Please design a holder for the battery of a beach robot. The pack is a soft lithium polymer block, 137 x 44 x 18 mm and 235 g, with both leads coming out of one short end. It stands upright with the leads on top, on the outside of a vertical plastic wall 5 mm thick.

Take the midpoint between two 3.4 mm holes in that wall as datum. The holes are level, 56 apart, and take M3 screws with nuts on the wall's inner side. The pack's lower end should sit about 65 below the datum, so that its leads reach their plug. Nothing stands in the way in front or above.

The user lifts the pack out by hand for charging, without tools. The robot rolls slowly and never turns over. Rain, spray and sand will fall in from above. We need a single piece this year.

The pack goes in and out from above and its own weight keeps it down, so an open pocket is enough. I print it in PETG, upright on its floor.

The pocket is 46 x 20, 1 mm wider than the pack on each side, because soft packs swell a little. The front and back walls are 2.5. The holder is 95 high and the pack stands on 3 mm ribs on a 3 mm floor, so 48 mm of it stays out at the top to be gripped. The rim is chamfered to lead it in.

The screws are 56 apart and the pocket only 46 wide, so they pass beside it. The body is 70 wide for that, and the heads sit in 6.5 mm counterbores, 10 mm from the wall. No screw end can touch the soft pack. A 6 mm hole in the floor lets out water and sand. Flat on the floor the pack would shut it, and water could gather round the pack up to the front slot, 54 mm deep. So the pack stands on two ribs, 3 high, 4 wide and 14 long from front to back, centred 12 mm to either side of the hole. They end 3 mm short of the front and back walls, so that water from the pocket's sides gets round them to the hole. The pack sits 63 below the datum. The front has an upright slot, 12 x 24.

CAD program (CadQuery, mm):

```python
"""Battery holder, upright along z. Its back lies on x = 0, against the wall; the datum between the wall's two holes is at y = 0, z = 174."""

import cadquery as cq

CHEEK_HOLE_Z = 174
CLEAR_M3 = 3.4
BATTERY_T = 18
BATTERY_W = 44
BATTERY_PLAY = 2
HOLDER_T, HOLDER_W, HOLDER_FOOT, HOLDER_TOP, HOLDER_FLOOR = 25, 70, 105, 200, 3
HOLDER_SCREW_PITCH, HOLDER_SCREW_SEAT, HOLDER_WINDOW = 56, 10, (12, 24)
HOLDER_RIB, HOLDER_RIB_AT = (14, 4, 3), 12  # length from front to back, width and height; to either side of the drain

holder = (
    cq.Workplane("XY", origin=(-HOLDER_T / 2, 0, HOLDER_FOOT))
    .box(HOLDER_T, HOLDER_W, HOLDER_TOP - HOLDER_FOOT, centered=(True, True, False))
    .edges("|Z and <X")
    .fillet(3)
)

floor = cq.Workplane("XY", origin=(-HOLDER_T / 2, 0, HOLDER_FOOT + HOLDER_FLOOR))
pocket = floor.rect(BATTERY_T + BATTERY_PLAY, BATTERY_W + BATTERY_PLAY).extrude(HOLDER_TOP)
holder = (
    holder.cut(pocket)
    .edges(
        cq.selectors.BoxSelector(
            (-HOLDER_T + 1, -BATTERY_W / 2 - BATTERY_PLAY, HOLDER_TOP - 0.1),
            (-1, BATTERY_W / 2 + BATTERY_PLAY, HOLDER_TOP + 0.1),
        )
    )
    .chamfer(1)
)

window = (
    cq.Workplane("YZ", origin=(-HOLDER_T, 0, CHEEK_HOLE_Z))
    .slot2D(*HOLDER_WINDOW[::-1], angle=90)
    .extrude(HOLDER_T / 2)
)
holder = holder.cut(window)

seats = cq.Workplane("YZ", origin=(-HOLDER_SCREW_SEAT, 0, CHEEK_HOLE_Z)).pushPoints(
    [(k * HOLDER_SCREW_PITCH / 2, 0) for k in (-1, 1)]
)
holder = holder.cut(seats.circle(CLEAR_M3 / 2).extrude(HOLDER_T))
holder = holder.cut(seats.circle(6.5 / 2).extrude(-HOLDER_T))

drain = cq.Workplane("XY", origin=(-HOLDER_T / 2, 0, HOLDER_FOOT)).circle(6 / 2).extrude(HOLDER_FLOOR)
holder = holder.cut(drain)  # lets sand and water out

ribs = floor.pushPoints([(0, k * HOLDER_RIB_AT) for k in (-1, 1)]).box(
    *HOLDER_RIB, centered=(True, True, False)
)
holder = holder.union(ribs)  # the pack stands on these, clear of the drain

result = holder
```
